This is the outward half of a toy robot's left upper arm. The inward half carries the shoulder joint. Datum: the centre of the shoulder ball, in the flat seam between the halves.

- Inner half: its edge follows a 34 mm ball, with a fin 2.9 mm proud on top, and a 16.2 mm round arm. Two pegs, 1.8 mm thick and 2.5 mm long, stand on it: one 20 mm below the datum, one 6 mm below and 9 mm behind it. A 2.3 mm tapping screw comes through 11 mm above the datum and 2 mm behind it.
- Elbow axis: 33 mm below the datum, square to the seam. The forearm's cheek lies 6 mm from the seam, with a 4.9 mm pivot.
- The cheek has a recess 2 mm deep, from 3.4 to 6.4 mm radius, reaching 50.3 degrees to each side of the forearm's line. The elbow must stop at straight and at 70 degrees forward.
- The forearm's body leaves 9.1 mm radius free round the elbow.
- A 17 mm lamp lens faces forward. Its 20 mm flange lies 10.5 to 11.7 mm ahead of the datum, with a notch 1.5 wide and 0.4 deep in its back, on the outward side.
- Loads: 90 N along the arm, shared by both halves; 0.34 N m at the elbow stops.
- No screw heads on the outside.
- 100,000 a year.

A hollow ABS half shell, injection moulded lying on its seam, suits the shape and the volume. Walls are 1.5 mm.

Screw heads must stay out of sight, so this half has the blind boss, with a 1.8 mm pilot for a tapping screw from the inner side. Two sockets take locating pegs.

At the elbow a 5 mm bore runs on the pivot. Half the pull bears on the 1.5 mm end wall: 45 / (4.9 x 1.5) = 6 MPa. A lug, 30 degrees wide and 1.8 mm high, stands 35 degrees forward of the arm's line, so it meets one end of the recess at straight and the other at 70 degrees. If it took the whole twist alone, 340 / 4.9 = 69 N on 4.7 mm² is 15 MPa, which ABS bears.

The 17.2 mm window lets the lens through but not its flange. A 1.2 mm rib backs the flange and enters the notch, so the lens can't turn.

The raised plate on the arm ends 9.5 mm above the elbow, clear of the forearm. The fin on the ball is styling.

CAD program (FreeCAD, mm):

```python
"""Left upper arm outer. The origin is the brief's datum; Y points up, -X forward and Z outward from the seam."""

import math
import FreeCAD as App
import Part
from FreeCAD import Vector


def toward(point, length, angle):
    """The point that lies so far away, at an angle from +X."""
    return point[0] + length * math.cos(math.radians(angle)), point[1] + length * math.sin(math.radians(angle))


WALL = 1.5
RIB = 1.2
DRAFT = 1.0
LEAST_DRAFT = 0.7  # on bosses, ribs and faces that fit
PLAY = 0.1
PILOT_D = 1.8
PILOT_DEPTH = 9
BOSS_D = 4.6
PEG_D = 1.8
PEG_BOSS_D = 4
UPPER_ARM = 33
ELBOW_RANGE = (0, 70)
BALL_R = 17
FIN_RISE = 2.9
FIN_SPAN = 60  # degrees from the top
FIN_HALF = 9
LENS_D = 17
LENS_BACK = 10.5
LENS_KEY = 0.4
ARM_R = 8.1
ARM_PLATE = (0.6, 23.5)  # raised on the outer half: rise, and its end from the shoulder
ARM_SCREW = (2, 11)
ARM_PEGS = [(0, -20), (9, -6)]
DRUM_HALF = 6
ELBOW_STOP = (3.6, 6.2, 15, 1.8)  # inner and outer radius, half angle and height of the stop lugs

ORIGIN = Vector(0, 0, 0)
DOWN = Vector(0, -1, 0)


def grown(outline, by):
    """The outline with each side moved outward."""
    points = [Vector(x, y, 0) for x, y in outline]
    corners = list(zip(points[-1:] + points[:-1], points, points[1:] + points[:1]))
    turn = math.copysign(1, sum(b.cross(c).z for _, b, c in corners))
    out = []
    for a, b, c in corners:
        m, n = ((way / way.Length).cross(Vector(0, 0, turn)) for way in (b - a, c - b))
        p = b + (m + n) * (by / max(1 + m.dot(n), 0.3))
        out.append((p.x, p.y))
    return out


def ring(outline, z):
    return Part.makePolygon([Vector(x, y, z) for x, y in outline + outline[:1]])


def prism(outline, z0, z1, draft=DRAFT):
    """The outline at z0, drawn to z1; it narrows on the way by the draft."""
    taper = abs(z1 - z0) * math.tan(math.radians(draft))
    return Part.makeLoft([ring(outline, z0), ring(grown(outline, -taper), z1)], True, True)


def oblong(x0, x1, y0, y1):
    return [(x0, y0), (x1, y0), (x1, y1), (x0, y1)]


def post(centre, d, z0, z1, draft=LEAST_DRAFT):
    """A round post, d across at z0; it widens toward z1 by the draft."""
    base, way, length = Vector(centre[0], centre[1], z0), Vector(0, 0, z1 - z0), abs(z1 - z0)
    if not draft:
        return Part.makeCylinder(d / 2, length, base, way)
    far = d / 2 + length * math.tan(math.radians(draft))
    return Part.makeCone(d / 2, far, length, base, way)


def groove(y, radius):
    """A shallow V round Y, in a face of that radius."""
    points = [Vector(0, y, 0.35 - radius), Vector(0, y - 1.2, -0.9 - radius), Vector(0, y + 1.2, -0.9 - radius)]
    return Part.Face(Part.makePolygon(points + points[:1])).revolve(ORIGIN, Vector(0, 1, 0), 360)


def sector(centre, r0, r1, middle, half, z0, z1):
    """Part of a ring about Z, so many degrees to each side of the middle."""
    points = [Vector(r0, 0, z0), Vector(r1, 0, z0), Vector(r1, 0, z1), Vector(r0, 0, z1)]
    side = Part.Face(Part.makePolygon(points + points[:1]))
    solid = side.revolve(ORIGIN, Vector(0, 0, 1), 2 * half)
    solid.rotate(ORIGIN, Vector(0, 0, 1), middle - half)
    solid.translate(Vector(centre[0], centre[1], 0))
    return solid


def ball(radius):
    return Part.makeSphere(radius, ORIGIN, DOWN)


def bosses(points, d=BOSS_D, foot=0):
    return [post(p, d, foot, 35) for p in points]


def pilots(points, depth=PILOT_DEPTH, foot=0):
    """Holes for tapping screws, with a lead-in."""
    return [post(p, PILOT_D - 0.1, foot + depth, foot - 1).fuse(post(p, PILOT_D, foot + 0.5, foot - 0.1, 35)) for p in points]


def sockets(points, depth):
    return [post(p, PEG_D + 2 * PLAY, -1, depth, -LEAST_DRAFT) for p in points]


def fin(inset=0):
    """The raised plate on top of the shoulder ball."""
    reach, wide = BALL_R + 8, FIN_HALF - inset
    outline = grown([(-4, 0), (0, 0), toward((0, 0), 2 * reach, 90 - FIN_SPAN), (-4, 2 * reach)], -inset)
    span = prism(outline, -reach, reach, 0)
    span.rotate(ORIGIN, Vector(0, 1, 0), -90)  # outline in Z and Y, drawn along X
    sides = prism([(-wide - 6, 3), (wide + 6, 3), (wide - 4.5, reach), (4.5 - wide, reach)], -1, reach, 9)
    return ball(BALL_R + FIN_RISE - inset).common(span).common(sides)


def upper_arm_form(inset=0):
    r = ARM_R - inset
    form = Part.makeCylinder(r, UPPER_ARM, ORIGIN, DOWN)
    form = form.fuse(post((0, -UPPER_ARM), 2 * r + 0.3, -1, DRUM_HALF - inset, -DRAFT))
    form = form.cut(prism(oblong(-20, 20, -60, ARM_R + 0.6 + inset - UPPER_ARM), DRUM_HALF - inset, 20, -10))
    form = form.fuse(ball(BALL_R - inset)).fuse(fin(inset))
    if not inset:  # the plate runs straight to the seam
        rise, end = ARM_PLATE
        plate = Part.makeCylinder(r + rise, end - 1, ORIGIN, DOWN)
        slope = Part.makeCone(r + rise, r + rise - math.tan(math.radians(40)), 1, Vector(0, 1 - end, 0), DOWN)
        form = form.fuse(plate.fuse(slope))
    return form


def lens_window():
    front, back = -BALL_R - 3, -LENS_BACK - 0.1
    return Part.makeCylinder(LENS_D / 2 + PLAY, back - front, Vector(back, 0, 0), Vector(-1, 0, 0))


def upper_arm_half(*standing):
    half = upper_arm_form().cut(groove(0, BALL_R))  # panel line round the ball
    half = half.common(Part.makeBox(80, 100, 40, Vector(-40, -60, 0)))

    # take the room out of the half shell, and leave the bosses and ribs that stand in it
    catch = prism(oblong(PLAY - LENS_KEY - LENS_BACK, 3 - LENS_BACK, -RIB / 2, RIB / 2), LENS_D / 2 - 1.5, 20, -LEAST_DRAFT)
    room = upper_arm_form(WALL)
    for solid in [catch, *bosses(ARM_PEGS, PEG_BOSS_D), *standing]:
        room = room.cut(solid)
    half = half.cut(room)

    half = half.cut(lens_window()).cut(post((0, -UPPER_ARM), BOSS_D + 0.4, 0, 10, 0))
    r0, r1, span, high = ELBOW_STOP
    return half.fuse(sector((0, -UPPER_ARM), r0, r1, 270 - sum(ELBOW_RANGE) / 2, span, DRUM_HALF - 0.5, DRUM_HALF + high))


def upper_arm_outer():
    arm = upper_arm_half(*bosses([ARM_SCREW]))
    for hole in pilots([ARM_SCREW]) + sockets(ARM_PEGS, 6):
        arm = arm.cut(hole)
    return arm.removeSplitter()


result = upper_arm_outer()
Part.show(result)
```
